Under the floor of an outdoor battery cabinet, a removable plate carries the cable glands. The joint between plate and floor needs a seal that keeps out water jets (IP66).

- The floor's opening is 500 x 130 mm with corner radii of 8 mm. The plate below it is 540 x 170 mm, also with 8 mm corners, and centred on it.
- Fourteen steel rings, 10 mm across, hold the faces 2 mm apart. From the opening's middle they stand at ±52, ±156 and ±260 mm lengthwise with ±75 mm across, and at ±260 mm with 0 across.
- The plate is steel sheet, only 1.52 mm thick, and mustn't bow between the rings.
- Cables may pull on the plate and open the gap by an estimated 0.3 mm.
- The opening must stay clear for glands and locknuts.
- The plate comes off when cables are changed, and the seal must then work again.
- 1,000 a year are needed.

The rings fix the gap at 2 mm, so the free thickness sets the squeeze. With 3 mm it is 1 mm, or a third, and 0.7 mm remains if the cables open the gap by 0.3 mm.

The material is closed-cell EPDM foam. It stands weather and soaks up no water. Solid rubber squeezed by a third over this area would bow the 1.52 mm plate between rings 104 mm apart.

The gasket is a frame in one piece, so no joint can leak at the corners. It fills the whole 20 mm border between the opening and the plate's edge. The fourteen holes are 10.5 mm across, which lets the rings drop in with 0.25 mm all round. Each hole leaves at least 4.75 mm of foam on its inner and outer side, so the seal also runs past the screws.

One stroke of a steel-rule die cuts outline, opening and holes, and needs no mould.

The part in OpenSCAD (millimetres):

```openscad
// Gland gasket.

$fn = 96;

GLAND_OPENING = [500, 130];
GLAND_BORDER = 20;
GLAND_R = 8;
GLAND_PLATE = [for (size = GLAND_OPENING) size + 2 * GLAND_BORDER];
GLAND_STEPS = [(GLAND_OPENING[0] + GLAND_BORDER) / 5, (GLAND_OPENING[1] + GLAND_BORDER) / 2];
GLAND_SCREWS = [
    for (i = [0:5], j = [-1:1])
        if (j != 0 || i == 0 || i == 5)
            [(i - 2.5) * GLAND_STEPS[0], j * GLAND_STEPS[1]]
];  // along all four sides
GLAND_FOAM = 3;  // free
GLAND_GAP = 2;  // squeezed
GLAND_STOP = [5.3, 10, GLAND_GAP];
GLAND_GASKET_HOLE = GLAND_STOP[1] + 0.5;

module rounded_rectangle(size, r) {
    offset(r = r)
        square([size[0] - 2 * r, size[1] - 2 * r], center = true);
}

module gland_outline(hole) {
    difference() {
        rounded_rectangle(GLAND_PLATE, GLAND_R);
        for (screw = GLAND_SCREWS)
            translate(screw)
                circle(d = hole);
    }
}

module gasket() {
    linear_extrude(height = GLAND_FOAM)
        difference() {
            gland_outline(GLAND_GASKET_HOLE);
            rounded_rectangle(GLAND_OPENING, GLAND_R);
        }
}

gasket();
```
